Centre of a sprung metal rover wheel. It joins 48 spokes to the axle. Datum: wheel middle, z outward.

- Axle: flange face at z = -2, 64 mm across; pilot 25 mm, 3.5 mm long; six M5 screws from outside on a 50 mm circle; a 4 mm pin on that circle, midway between two screws.
- Spokes: hooked roots 4.0 mm thick, centred on a 144 mm circle every 7.5°, first at -3.75° from an axle screw. They enter from the rim; then a 3 mm pin, 47.6 mm long, is slid through each hook and keeps it from pulling out. The pins' ends sit in the side rings.
- Two side rings, 3 mm thick, bore 106.3 mm, inner faces at z = ±22. Each takes twelve M4 screws on a 126 mm circle, every 30°.
- Outer cap: M105 x 1.5 internal thread, 5 mm long, seated at z = 25; room inside to z = 32.5.
- Load 142 N, side push 88 N at 200 mm radius, torque 20 N m; dry sand.
- Low mass. 24 a year.

Nearly everything here is concentric, so I turn the drum from a slug of aluminium 6061-T6, then mill and drill from each side.

A 4 mm web meets the axle. Six screws at 25 mm radius share 20 N m, 133 N each; the side push adds up to 235 N. From the web's edge a barrel of 106 mm outside and 101 mm inside carries two 6 mm rims, 162 mm across. Spokes need support only at their edges, so the space between the rims stays empty.

The 48 slots are 4.3 mm wide, 0.3 more than a hook, and flare at the mouth to guide it in. Twelve pockets between the ring screws lighten the rims.

The barrel runs past both rims. Its ends centre the rings, and the outer one carries the cap's thread to z = 31.5. The thread relief leaves only 1 mm of wall, the thinnest spot, but no wheel load passes there.

Anodising is masked at thread and pilot.

The model, in CadQuery:

```python
"""Hub drum."""

import math
import cadquery as cq

EDGE = 0.5  # lead-in on turned pieces
CLEAR = {3: 3.4, 4: 4.5, 5: 5.5}  # clearance holes
SPOKES = 48
PITCH = 360 / SPOKES
SPOKE_T = 0.4
HOOK_R = 1.6
DRUM_D, DRUM_W = 162, 44
RIM_W, BARREL_D, BARREL_BORE, WEB_T = 6, 106, 101, 4
SLOT_PLAY, SLOT_LEAD = 0.3, 0.6  # round a hook, and the flare of the mouth that it enters by
SLOT_W, SLOT_AT = 2 * (HOOK_R + SPOKE_T) + SLOT_PLAY, -PITCH / 2
PIN_CIRCLE = 144
RING_T = 3
HUB_W = DRUM_W + 2 * RING_T
BARREL_IN, BARREL_OUT, RING_LAND = HUB_W / 2 + 1.5, HUB_W / 2 + 6.5, 1  # its ends centre the rings, and the outer one carries the cap
HUB_SCREWS, HUB_CIRCLE, CAP_SCREW_AT = 6, 126, 30
CAP_THREAD = 105
CAP_RELIEF = 2.5
RELIEF_ROOT = 103
POCKET_R, POCKET_W, POCKET_ARC = 61.5, 11, 10  # through the drum's rims, between the screws
PILOT_D, AXLE_SCREWS, AXLE_CIRCLE, AXLE_DOWEL, AXLE_DOWEL_AT = 25, 6, 50, 4, 30
DOWEL_PLAY = 0.5  # round a spring pin's free end


def toward(angle):
    return cq.Vector(math.cos(math.radians(angle)), math.sin(math.radians(angle)))


def on_circle(d, count, first=0):
    return [(toward(first + k * 360 / count) * (d / 2)).toTuple()[:2] for k in range(count)]


def corners(profile):
    """A turned profile's points (radius, z) from its corners (diameter, z) or (diameter, z, chamfer)."""
    plain, points = [cq.Vector(c[0] / 2, c[1]) for c in profile], []
    for k, (corner, p) in enumerate(zip(profile, plain)):
        beside = (plain[k - 1], plain[(k + 1) % len(plain)])
        points += [p + (q - p).normalized() * corner[2] for q in beside] if len(corner) > 2 else [p]
    return [(p.x, p.y) for p in points]


def turned(profile):
    return cq.Workplane("XZ").polyline(corners(profile)).close().revolve(360, (0, 0, 0), (0, 1, 0))


def around(tool, count, first):
    """Copies of a tool, turned about the drum's axis."""
    return cq.Workplane("XY").polarArray(0, first, 360, count).eachpoint(lambda loc: tool.val().moved(loc))


RING_HOLES = on_circle(HUB_CIRCLE, HUB_SCREWS)
CAP_HOLES = on_circle(HUB_CIRCLE, HUB_SCREWS, CAP_SCREW_AT)
AXLE_HOLES = on_circle(AXLE_CIRCLE, AXLE_SCREWS)
AXLE_DOWEL_HOLE = on_circle(AXLE_CIRCLE, 1, AXLE_DOWEL_AT)[0]
RIMS = [(BARREL_D, DRUM_W / 2), (DRUM_D, DRUM_W / 2, EDGE), (DRUM_D, DRUM_W / 2 - RIM_W), (BARREL_D, DRUM_W / 2 - RIM_W)]
NOSE_RELIEF = (DRUM_W / 2 + RING_LAND, DRUM_W / 2 + RING_LAND + CAP_RELIEF)
DRUM = [(PILOT_D, WEB_T / 2, EDGE), (BARREL_BORE, WEB_T / 2), (BARREL_BORE, BARREL_OUT, 0.3), (CAP_THREAD, BARREL_OUT, 1), (CAP_THREAD, NOSE_RELIEF[1]),
        (RELIEF_ROOT, NOSE_RELIEF[1]), (RELIEF_ROOT, NOSE_RELIEF[0]), (BARREL_D, NOSE_RELIEF[0]), *RIMS, *((c[0], -c[1], *c[2:]) for c in RIMS[::-1]),
        (BARREL_D, -BARREL_IN, EDGE), (BARREL_BORE, -BARREL_IN, EDGE), (BARREL_BORE, -WEB_T / 2), (PILOT_D, -WEB_T / 2, EDGE)]
SLOT_FLARE = [(DRUM_D / 2 - SLOT_LEAD, SLOT_W / 2), (DRUM_D / 2 + 1, SLOT_W / 2 + SLOT_LEAD + 1)]
POCKETS = [(k + 0.5) * 180 / HUB_SCREWS for k in range(2 * HUB_SCREWS)]

base = cq.Workplane("XY", origin=(0, 0, -DRUM_W / 2))

slot = base.pushPoints([(DRUM_D / 2, 0)]).slot2D(DRUM_D - PIN_CIRCLE + SLOT_W, SLOT_W).extrude(DRUM_W)
flare = base.polyline([*((x, -y) for x, y in SLOT_FLARE), *SLOT_FLARE[::-1]]).close().extrude(DRUM_W)

inner, outer = POCKET_R - POCKET_W / 2, POCKET_R + POCKET_W / 2
start, end = toward(-POCKET_ARC / 2), toward(POCKET_ARC / 2)
pocket = (
    base.moveTo(start.x * outer, start.y * outer)
    .threePointArc((outer, 0), end * outer)
    .threePointArc(end * POCKET_R + toward(POCKET_ARC / 2 + 90) * (POCKET_W / 2), end * inner)
    .threePointArc((inner, 0), start * inner)
    .threePointArc(start * POCKET_R + toward(-POCKET_ARC / 2 - 90) * (POCKET_W / 2), start * outer)
    .close()
    .extrude(DRUM_W)
)

holes = (
    base.pushPoints(RING_HOLES + CAP_HOLES).circle(4 / 2)
    .pushPoints(AXLE_HOLES).circle(CLEAR[5] / 2)
    .pushPoints([AXLE_DOWEL_HOLE]).circle((AXLE_DOWEL + DOWEL_PLAY) / 2)
    .extrude(DRUM_W)
)

result = (
    turned(DRUM)
    .cut(around(slot, SPOKES, SLOT_AT))
    .cut(around(flare, SPOKES, SLOT_AT))
    .cut(around(pocket, len(POCKETS), POCKETS[0]))
    .cut(holes)
)
```
